This bolt fixes the shift wire to a derailleur's link.
- Datum: the face of the link's arm on the wire side, on the bolt axis.
- The arm is 1.5 mm thick, hard steel, with a 5.35 mm square hole, corners R 0.8.
- A blind nut, M5 x 0.5 with 6.8 mm of thread, is tightened from the far side to 5 N m. Nobody can hold the bolt meanwhile.
- The wire, 1.2 to 1.6 mm, crosses the bolt's axis along the arm and must not slip at 200 N.
- On the wire side, another link passes 4.7 mm from the arm.
- Wet and salty; the wire is replaced many times. Quantity: 200,000 a year.

I pass the wire through the bolt and let the nut pull it against the arm. The 1.8 mm cross hole lies mostly in the neck and runs on as a groove 0.7 mm deep across the underside of the head.

A 5.2 mm square neck, 1.4 mm long, keys in the arm. A 1.6 mm wire holds the head 0.9 mm off the arm, so 0.5 mm of neck is still engaged. The 9.5 mm head is 2.2 mm thick. With that wire under it, 1.6 mm remains to the passing link.

At 5 N m the pull is about 5/(0.2 × 0.005) = 5,000 N, or 310 MPa on the thread's 16 mm². The cross hole weakens the neck as well, so I use 23MnB4 hardened to class 10.9. The bolt is headed, groove included, thread rolled, cross drilled and zinc plated, then baked against hydrogen cracking. A drill alone would run off the head's rim, as its centre lies 0.2 mm outside the head.

The model, in CadQuery:

```python
"""Clamp bolt, head up. Z = 0 is the underside of the head, which a 1.6 mm wire holds 0.9 mm off the arm."""

import cadquery as cq

CLAMP_THREAD = 5
CLAMP_HEAD_D, CLAMP_HEAD_H, CLAMP_L = 9.5, 2.2, 7.5  # the head passes the inner link with a wire under it
CLAMP_NECK, CLAMP_NECK_H, CLAMP_NECK_R = 5.2, 1.4, 0.8  # square neck, which keeps the bolt from turning
CABLE_HOLE, CABLE_HOLE_Z = 1.8, 0.2  # for a 1.2 to 1.6 shift wire; it runs on as a groove across the head

head = (
    cq.Workplane("XY")
    .circle(CLAMP_HEAD_D / 2)
    .extrude(CLAMP_HEAD_H)
    .faces(">Z")
    .edges()
    .fillet(0.5)
)
neck = (
    cq.Workplane("XY")
    .rect(CLAMP_NECK, CLAMP_NECK)
    .extrude(-CLAMP_NECK_H)
    .edges("|Z")
    .fillet(CLAMP_NECK_R)
)
thread = (
    cq.Workplane("XY")
    .circle(CLAMP_THREAD / 2)
    .extrude(-CLAMP_L)
    .faces("<Z")
    .edges()
    .chamfer(0.5)
)
cable_hole = (
    cq.Workplane("YZ", origin=(0, 0, -CABLE_HOLE_Z))
    .circle(CABLE_HOLE / 2)
    .extrude((CLAMP_HEAD_D + 1) / 2, both=True)
)

result = head.union(neck).union(thread).cut(cable_hole)
```
